Walls of a control cabinet that rides on a welding robot's carriage in grinding dust. 150 a year.

From the front plane and the floor:
- Room: 700 wide, 485 deep. A top sheet lies on the walls at 948.
- A wired mounting plate, 560 × 852 × 4, goes in through the front and stands on 18 mm bosses at the back. Units on it are 230 deep. With them it weighs 40 kg.
- The door's switch reaches 53 in. The door's seal needs a flat rim 10 wide. Its two cam locks reach 10 behind the left rim, at 291 and 765 high.
- Right wall: hinges 17 back, at 225, 532 and 839 high, each with two M5 screws 22 apart. Inside, a welded M6 earth stud, 300 back at 150 high.
- Left wall: two air filters, 114 bore, M4 on 105 square, 150 back at 200 and 820 high, the lower one with a fan behind it that stands 42 in from the wall; a cable frame, 48 × 300 clear, M5 on 52 × 316, 290 back at 250; a box, 20 mm cable hole, M4 on 90 × 140, 330 back at 620.

Both side walls, the back and the front rims can be one sheet, which leaves no vertical seam for dust. I cut it from 2 mm DC01 by laser with every opening in the flat, and make four bends.

The rims are 22 wide. That is enough for the seal and the locks, and it stiffens the open edge. The width follows from the mounting plate: 560, plus 7 mm a side to pass it in, plus two rims, makes 618. The fan reaches 15 mm into the plate's way, so it goes in after the plate. The depth is 468. Wall, bosses, plate and units use 254, the door's switch 53, and 161 mm stay for wiring.

The wall is too thin for the hinges' threads, so it has clearance holes only, and the thread has to lie behind it. The same goes for the filters and the cable frame on the left wall. The box there has threads of its own, and its screws go in from inside the cabinet. The shell is powder-coated after welding, with the earth stud masked so that its lug bears on bare metal.

CAD program (build123d, mm):

```python
"""Cabinet shell. Its origin lies at mid width, on the front plane and the cabinet's floor; Z is up and Y runs to the back.
The screws are given in the frame of the whole welding station, in which CABINET_AT places the shell; FLOOR_Z is the height of the cabinet's floor there."""

import math
from itertools import groupby
from typing import NamedTuple
from build123d import *

STOCK = 3  # on the machined faces of castings
LEAD = 0.6  # chamfer at a seat's mouth
X, Y, Z = Vector(1, 0, 0), Vector(0, 1, 0), Vector(0, 0, 1)
CUT, BOTH = Mode.SUBTRACT, (-1, 1)
PITCH = {3: 0.5, 4: 0.7, 5: 0.8, 6: 1, 8: 1.25, 10: 1.5, 12: 1.75, 16: 2}
CLEAR = {3: 3.4, 4: 4.5, 5: 5.5, 6: 6.6, 8: 9, 10: 11, 12: 13.5, 16: 17.5}
SINK = {3: 6, 4: 8, 5: 10, 6: 11, 8: 15, 10: 18, 12: 20, 16: 26}


def aim(at, z, x=None):
    """A place at a point, with its Z along z."""
    z = Vector(z)
    return Location(Plane(at, x_dir=x or (X if abs(z.X) < 0.9 else Y), z_dir=z))


def point(place, *p):
    return (place * Pos(*p)).position


def way(place, v=Z):
    return point(place, *v) - place.position


def row(pitch, count, middle=0):
    return [middle + pitch * (k - (count - 1) / 2) for k in range(count)]


def grid(dx, dy, x=0, y=0):
    return [(x + i * dx / 2, y + j * dy / 2) for i in BOTH for j in BOTH]


class Bore(NamedTuple):
    """A hole from its mouth into the metal. kind: drill, tap, sink (flat bottom), ream, seat (milled to a fit), pocket or face (milled), back (milled from behind, through the cored hole); cored: the size of the hole that is there before."""
    at: Vector
    way: Vector
    d: float
    depth: float
    kind: str = "drill"
    through: bool = True
    cored: float = 0


class Flat(NamedTuple):
    """A milled face about its middle: long along 'along', wide across, with the stock above it taken away."""
    at: Vector
    up: Vector
    along: Vector
    long: float
    wide: float
    stock: float = 2 * STOCK + 2


class Window(NamedTuple):
    """A milled pocket with round corners, from the middle of its mouth into the metal."""
    at: Vector
    way: Vector
    along: Vector
    long: float
    wide: float
    depth: float
    r: float


def within(place, *groups):
    """Holes, given in the station's frame, in the frame of the piece at that place."""
    back = place.inverse()
    return [h._replace(at=point(back, *h.at), way=way(back, h.way)) for group in groups for h in group]


class Screws:
    """Like screws: heads bear at the spots on each place's XY plane, shanks point along its -Z, and pass through grip before their thread."""

    def __init__(self, d, length, grip, spots, *places, head="ISO4762"):
        self.d, self.length, self.grip, self.head, self.spots = d, length, grip, head, spots
        self.places = [place * Pos(*spot) for place in places for spot in spots]

    def some(self, first=0, sets=None):
        return self.places[first * len(self.spots):None if sets is None else (first + sets) * len(self.spots)]

    def clear(self, sink=0, sets=None, first=0, depth=None):
        holes = [Bore(p.position, -way(p), CLEAR[self.d], depth or self.grip) for p in self.some(first, sets)]
        return holes + [Bore(point(p, 0, 0, sink), -way(p), SINK[self.d], sink, "sink", False) for p in self.some(first, sets) if sink]

    def tapped(self, through=0, sets=None, first=0):
        depth = through or math.ceil(self.length - self.grip + 2 * PITCH[self.d])
        return [Bore(point(p, 0, 0, -self.grip), -way(p), self.d, depth, "tap", bool(through)) for p in self.some(first, sets)]


def machine(*groups):
    """Cuts milled faces and holes from the piece that is being built. A seat has a lead-in; a blind thread has its core hole drilled three pitches deeper."""
    features = [h for group in groups for h in group]
    for _, alike in groupby(features, lambda h: h if not isinstance(h, Bore) or h.kind in ("seat", "pocket") else (h.kind, h.d, tuple(h.way))):
        tools = []
        for h in alike:
            if isinstance(h, Flat):
                tools.append(aim(h.at, h.up, h.along) * Solid.make_box(h.long, h.wide, h.stock, Plane((-h.long / 2, -h.wide / 2, 0))))
                continue
            if isinstance(h, Window):
                tools.append(aim(h.at, h.way, h.along) * Solid.extrude(outline(oblong(-h.long / 2, h.long / 2, -h.wide / 2, h.wide / 2, h.r)), Z * h.depth))
                continue
            r, steps = h.d / 2, []
            if h.kind == "tap" and not h.through:
                steps = [(r - PITCH[h.d] / 2, h.depth), (r - PITCH[h.d] / 2, h.depth + 3 * PITCH[h.d])]
            mouth = [(r + LEAD, 0), (r, LEAD)] if h.kind == "seat" else [(r, 0)]
            tools.append(aim(h.at, h.way) * spun([(0, 0), *mouth, (r, h.depth), *steps, (0, steps[-1][1] if steps else h.depth)]))
        add(tools, mode=CUT)


def outline(points, plane=Plane.XY):
    """A face through corners (u, v) or (u, v, radius)."""
    corners, edges = [], []
    for before, here, after in zip(points[-1:] + points[:-1], points, points[1:] + points[:1]):
        p = Vector(*here[:2])
        if len(here) < 3 or not here[2]:
            corners.append((p, None, p))
            continue
        a, b = (Vector(*before[:2]) - p).normalized(), (Vector(*after[:2]) - p).normalized()
        half = math.acos(a.dot(b)) / 2
        reach = here[2] / math.tan(half)
        corners.append((p + a * reach, p + (a + b).normalized() * (here[2] / math.sin(half) - here[2]), p + b * reach))
    for (start, middle, end), following in zip(corners, corners[1:] + corners[:1]):
        if middle is not None:
            edges.append(Edge.make_three_point_arc(start, middle, end))
        if (following[0] - end).length > 1e-6:
            edges.append(Edge.make_line(end, following[0]))
    return plane * Face(Wire(edges))


def oblong(u0, u1, v0, v1, r=0):
    return [(u0, v0, r), (u1, v0, r), (u1, v1, r), (u0, v1, r)]


def spun(profile):
    """A solid of revolution about Z from corners (radius, z) or (radius, z, fillet)."""
    return Solid.revolve(outline(profile, Plane.XZ), 360, Axis.Z)


def prism(points, plane, start, end, mode=Mode.ADD):
    face = points if isinstance(points, Face) else outline(points)
    extrude(plane.offset(start) * face, end - start, dir=plane.z_dir, mode=mode)


def folded(points, t, r=None):
    """The section of a sheet t thick that lies to the left of a line of corners, bent at an inside radius r."""
    r, spots, near, far = r or t, [Vector(*p) for p in points], [], []
    runs = [(b - a).normalized() for a, b in zip(spots, spots[1:])]
    for p, a, b in zip(spots, runs[:1] + runs, runs + runs[-1:]):
        q, bend = p + Z.cross(a + b) * (t / (1 + a.dot(b))), a.cross(b).Z
        near.append((p.X, p.Y, 0 if abs(bend) < 1e-9 else r + t * (bend > 0)))
        far.append((q.X, q.Y, 0 if abs(bend) < 1e-9 else r + t * (bend < 0)))
    return outline(near + far[::-1])


SLEEPER_Z = 20
SLEEPER_T = 12
BED_Z = SLEEPER_Z + SLEEPER_T
BEAM_H = 200
BEAM_TOP = BED_Z + BEAM_H
STRIP_T = 15
RAIL_Z = BEAM_TOP + STRIP_T
BLOCK_H = 48
RISER_T = 25
CARRIAGE_T = 20
RISER_Z = RAIL_Z + BLOCK_H
CARRIAGE_Z = RISER_Z + RISER_T
DECK_Z = CARRIAGE_Z + CARRIAGE_T
DECK_SHEET = 3
FLOOR_Z = DECK_Z + DECK_SHEET
CABINET_AT, CABINET_W, CABINET_D, CABINET_H, CASE_T = Pos(866, -378, FLOOR_Z), 618, 468, 950, 2
RETURN = 22
DOOR_D = 22
HINGE_OFF = 8
HINGE_H = 44
HINGES_AT = [CABINET_AT * Pos(CABINET_W / 2 + HINGE_OFF, -DOOR_D, z - HINGE_H / 2) for z in row(307, 3, 532)]
HINGE_FACES = [at * aim((2, DOOR_D + 17, HINGE_H / 2), X) for at in HINGES_AT]
HINGE_SCREWS = Screws(5, 20, HINGE_OFF + 2 + CASE_T, [(0, -11), (0, 11)], *HINGE_FACES, head="ISO7380")
FILTERS_AT = [CABINET_AT * aim((-CABINET_W / 2, 150, z), -X) for z in (200, 820)]
FILTER_HOLE = 114
FILTER_T = 2
FAN_SCREWS = Screws(4, 12, FILTER_T + CASE_T, grid(105, 105), *[at * Pos(0, 0, FILTER_T) for at in FILTERS_AT], head="ISO7380")
ENTRY_AT = CABINET_AT * aim((-CABINET_W / 2, 290, 250), -X, Y)
ENTRY_W = 70
ENTRY_H = 330
ENTRY_T = 14
ENTRY_RIM = 11
ENTRY_SCREWS = Screws(5, 25, ENTRY_T + CASE_T, grid(ENTRY_W - 18, ENTRY_H - 14), ENTRY_AT * Pos(0, 0, ENTRY_T))
RELEASE_AT = CABINET_AT * aim((-CABINET_W / 2, 330, 620), -X, Y)
RELEASE_SCREWS = Screws(4, 10, CASE_T, grid(90, 140), RELEASE_AT * aim((0, 0, -CASE_T), -Z))


def through(place, d, t):
    return [Bore(place.position, -way(place), d, t)]


w = CABINET_W / 2
with BuildPart() as shell:
    prism(folded([(w - RETURN, 0), (w, 0), (w, CABINET_D), (-w, CABINET_D), (-w, 0), (RETURN - w, 0)], CASE_T), Plane.XY, 0, CABINET_H - CASE_T)
    prism(oblong(ENTRY_RIM - ENTRY_W / 2, ENTRY_W / 2 - ENTRY_RIM, 15 - ENTRY_H / 2, ENTRY_H / 2 - 15, 3), Plane(CABINET_AT.inverse() * ENTRY_AT), -CASE_T, 0, CUT)
    machine(within(CABINET_AT, HINGE_SCREWS.clear(), FAN_SCREWS.clear(), ENTRY_SCREWS.clear(), RELEASE_SCREWS.clear(), through(RELEASE_AT, 20, CASE_T), *[through(at, FILTER_HOLE, CASE_T) for at in FILTERS_AT]))

result = shell.part
```
